We need a small floating deck to keep rotor vibration, 50 Hz and above, out of a drone's autopilot.

The autopilot weighs 73 g, measures 44 × 70 mm and has four M3 threads on a 30.5 mm square, centred on the deck. Its long side runs along y.

Below are four hollow silicone balls at (±20, ±58) mm. Each has a 6 mm neck with a groove for 2 mm sheet and an 8 mm collar. Each is made for a load of 25 g and has a stiffness of 0.6 N/mm. The balls hold the deck 10 mm above the hub plate, so screw heads may stand below it.

The place is covered but can get damp. Build rate: 200 a year.

Weight decides the material here. The four balls are made for 100 g together, and the autopilot takes 73 of them. A 54 × 130 mm deck, 2 mm thick, weighs about 20 g in phenolic laminate, so the total with screws is about 95 g. In aluminium it would weigh 38 g and overload the balls.

With 4 × 0.6 N/mm under 0.1 kg, the deck swings at about 25 Hz, half the lowest rotor frequency.

It is a plain routed plate. Four 6 mm holes take the balls' necks, with 4 mm of material left out to the edges, and four 3.4 mm holes take the autopilot's M3 screws from below. The corners have a 6 mm radius. There are no windows, since there is little weight left to save.

CAD program (CadQuery, mm):

```python
"""Avionics deck."""

import cadquery as cq


def corners(x, y, y0=0):
    return [(-x, y0 - y), (x, y0 - y), (x, y0 + y), (-x, y0 + y)]


CLEAR = {2: 2.4, 2.5: 2.9, 3: 3.4, 4: 4.5}  # ISO 273 medium
PLATE_T = 2
DECK_DAMPERS = corners(20, 58)
DECK_BALL_NECK = 6  # neck of a hollow damper of soft silicone, buttoned into deck and hub plate
PILOT_SCREWS = corners(15.25, 15.25)

x, y = DECK_DAMPERS[2]

result = (
    cq.Workplane("XY")
    .rect(2 * x + 14, 2 * y + 14)
    .extrude(PLATE_T)
    .edges("|Z")
    .fillet(6)
    .faces(">Z")
    .workplane(origin=(0, 0, PLATE_T))
    .pushPoints(PILOT_SCREWS)
    .hole(CLEAR[3])
    .pushPoints(DECK_DAMPERS)
    .hole(DECK_BALL_NECK)
)
```
